- Design the clockwise propeller (seen from above) for a quadcopter of 170 to 190 g with four rotors.
- Lift: 0.42 to 0.47 N in hover, at about 5,800 to 6,100 rpm, and 0.7 N at 7,500 rpm. The drive gives 3.5 to 4 mN m in hover and 6 mN m continuously.
- Datum: the foot of the shaft's drive hexagon, z = 0. The hexagon is 2.55 mm over its flats and ends at z 8.1; below it the shaft is 3 mm round.
- An M1.6 x 6 pan-head screw, head 3.2 mm across, enters the shaft's end. The thread there is 4.5 mm deep.
- A bearing's top face lies at z -0.7; only its inner ring, 4.1 mm across, may be touched.
- A motor hood beside the shaft reaches z 1.9. The next rotor's axis is 165 mm away. The top must stay below z 20.
- Its arm is marked with two ridges; buyers must see that the two belong together.
- Beginners fly it into things. 200,000 a year.

Crashes decide the material: unfilled nylon bends where a stiffer, filled plastic would snap. Moulding gives the twisted blades directly.

Two blades span 136 mm, which leaves 29 mm to an equal neighbour. Seen from above, the chord is 16.6 mm at radius 17 and about 6.5 mm where the rounded tip begins; the blade angle falls from about 14.5° to 9°. With 7% camber I expect 0.72 N at 7,600 rpm, to be tested. Lift bends a root by 0.36 N x 40 mm; if the tapered section at radius 8 counts as half a strip of 9.8 x 1.6 mm, that is about 7 MPa. The edges are a blunt 0.6 mm, kinder to fingers and easier to fill.

The blades' lowest edge passes 2.6 mm over the hood. The hub is 13 mm high, with a hexagonal socket that has 0.04 mm of play a side. A 2.7 mm web lies between screw head and shaft end, so the screw clamps it there. The hub's foot is 3.9 mm across and can meet only the inner ring. Two pips on each blade match the arm's ridges.

The part in CadQuery (millimetres):

```python
"""Propeller A. Heights here are 39.4 mm more than in the brief: the drive hexagon's foot lies at SHAFT_HEX_Z."""

import math
import cadquery as cq

DRAFT = 0.6  # ribs, bosses and bores
HAND_MARKS = {-1: 2, 1: 3}
TUBE_TOP = 38.7
BEARING_BORE = 3
SHAFT_TOP = 47.5
SHAFT_HEX_Z = 39.4
SHAFT_HEX = 2.55
THREAD_D = 1.6
HUB_TOP, HUB_D, HUB_SEAT, HUB_BORE = 52, 7.4, 50.2, 3.6
HUB_Z = TUBE_TOP + 0.3  # end play of the shaft
BLADE_ROWS = [(2, -2.9, 2.9, 48.1, 46.5, 2.2), (5, -4.2, 3.4, 48.4, 46.1, 1.9), (8, -5, 4.8, 48.5, 45.6, 1.6), (11, -5.6, 7.3, 48.5, 45, 1.4), (14, -6, 9.4, 48.5, 44.4, 1.3), (17, -6.4, 10.2, 48.5, 44.2, 1.2),
              (23, -6.7, 9.4, 48.4, 44.5, 1.2), (32, -6.8, 7.6, 48.3, 45, 1.1), (44, -6.1, 5.5, 48, 45.6, 1), (56, -4.9, 3.6, 47.7, 46.2, 0.8), (68, -2.9, 1.7, 47.4, 46.7, 0.7)]
BLADE_STEP, BLADE_TIP = 3, (6, 3.8)
PIP_R, PIP_PITCH, PIP_D, PIP_H = 6.5, 1.8, 1.1, 0.25
BLADE_EDGE = 0.6  # blunt edges
BLADE_CAMBER = 0.07  # of the chord: 0.72 N at 7,600 rpm


def slope(degrees):
    return math.tan(math.radians(degrees))


def post(at, d, free, root):
    """A drafted boss, peg or core hole: d across at the height free, growing toward root."""
    radii = (d / 2, d / 2 + abs(root - free) * slope(DRAFT))
    low, high = radii if free < root else radii[::-1]
    return cq.Solid.makeCone(low, high, abs(root - free), cq.Vector(*at, min(free, root)))


def blade_stations():
    """The blade's rows at even steps, on smooth curves."""
    radii = [row[0] for row in BLADE_ROWS]
    curves = [cq.Edge.makeSpline([cq.Vector(row[0], row[k], row[min(k + 2, 5)]) for row in BLADE_ROWS], parameters=radii) for k in (1, 2, 5)]
    rows = []
    for r in range(radii[0], radii[-1] + 1, BLADE_STEP):
        lead, trail, thick = (curve.positionAt(r, mode="parameter") for curve in curves)
        rows.append((r, lead.y, trail.y, lead.z, trail.z, thick.y))
    return rows


def blade_line(row, side):
    """Points across a blade: on its back (1), its face (-1) or midway (0)."""
    _, lead, trail, lead_z, trail_z, thick = row
    chord = trail - lead
    return [(lead + f * chord, lead_z + f * (trail_z - lead_z) + full * BLADE_CAMBER * chord + side * (BLADE_EDGE + full * (thick - BLADE_EDGE)) / 2) for f, full in ((0, 0), (0.3, 1), (0.65, 0.75), (1, 0))]


def plain_propeller():
    """Turns clockwise, seen from above."""
    hub = HUB_D / 2
    sections = []
    for row in blade_stations():
        back, face = blade_line(row, 1), blade_line(row, -1)
        section = (
            cq.Workplane("YZ", origin=(row[0], 0, 0))
            .spline(back)
            .lineTo(*face[-1])
            .spline(face[::-1])
            .close()
        )
        sections.append(section.val())
    reach, lead, trail = BLADE_ROWS[-1][:3]
    # the rounded tip
    tip_outline = (
        cq.Sketch()
        .push([(BLADE_TIP[0], 0)])
        .rect(2 * BLADE_TIP[0], 12)
        .reset()
        .ellipse(*BLADE_TIP, mode="s")
    )
    tip = (
        cq.Workplane("XY", origin=(reach - BLADE_TIP[0] - 0.05, (lead + trail) / 2, HUB_Z))
        .placeSketch(tip_outline)
        .extrude(HUB_TOP - HUB_Z)
    )
    blade = cq.Workplane(obj=cq.Solid.makeLoft(sections)).cut(tip)

    propeller = (
        cq.Workplane("XZ")
        .moveTo(2.7, HUB_TOP)
        .lineTo(0, HUB_TOP)
        .lineTo(0, HUB_Z)
        .lineTo(1.95, HUB_Z)
        .lineTo(2.55, HUB_Z + 0.3)
        .threePointArc((3.3, 42.2), (hub, 45.8))
        .lineTo(hub, 48.6)
        .threePointArc((3.4, 50.5), (2.7, HUB_TOP))
        .close()
        .revolve(360, (0, 0), (0, 1))
        .union(blade)
        .union(blade.rotate((0, 0, 0), (0, 0, 1), 180))
    )
    mouth = BEARING_BORE / 2 + 0.05
    entry = (
        cq.Workplane("XZ")
        .polyline([(0, HUB_Z), (mouth, HUB_Z), (mouth, SHAFT_HEX_Z + 0.2), (SHAFT_HEX / 2 - 0.1, SHAFT_HEX_Z + 0.8), (0, SHAFT_HEX_Z + 0.8)])
        .close()
        .revolve(360, (0, 0), (0, 1))
    )
    # drive hexagon
    hexagon = (
        cq.Workplane("XY", origin=(0, 0, SHAFT_HEX_Z))
        .polygon(6, (SHAFT_HEX + 0.08) / math.cos(math.pi / 6))
        .extrude(SHAFT_TOP - SHAFT_HEX_Z)
    )
    thread = (
        cq.Workplane("XY", origin=(0, 0, SHAFT_TOP))
        .circle((THREAD_D + 0.2) / 2)
        .extrude(HUB_TOP - SHAFT_TOP)
    )
    return (
        propeller.cut(entry)
        .cut(hexagon)
        .cut(thread)
        .cut(cq.Workplane(obj=post((0, 0), HUB_BORE, HUB_SEAT, HUB_TOP + 1)))
    )


def hand_pips(propeller, hand):
    """On the back of each blade, at its root."""
    pips = []
    for k in range(HAND_MARKS[hand]):
        at = (PIP_R + k * PIP_PITCH, 0)
        upright = cq.Edge.makeLine(cq.Vector(*at, HUB_Z), cq.Vector(*at, HUB_TOP))
        back = max(vertex.Z for vertex in upright.intersect(propeller.val()).Vertices())
        pip = cq.Workplane(obj=post(at, PIP_D, back + PIP_H, back - 0.5))
        pips += [pip.rotate((0, 0, 0), (0, 0, 1), angle) for angle in (0, 180)]
    return pips


propeller = plain_propeller()
for pip in hand_pips(propeller, -1):
    propeller = propeller.union(pip)

result = propeller
```
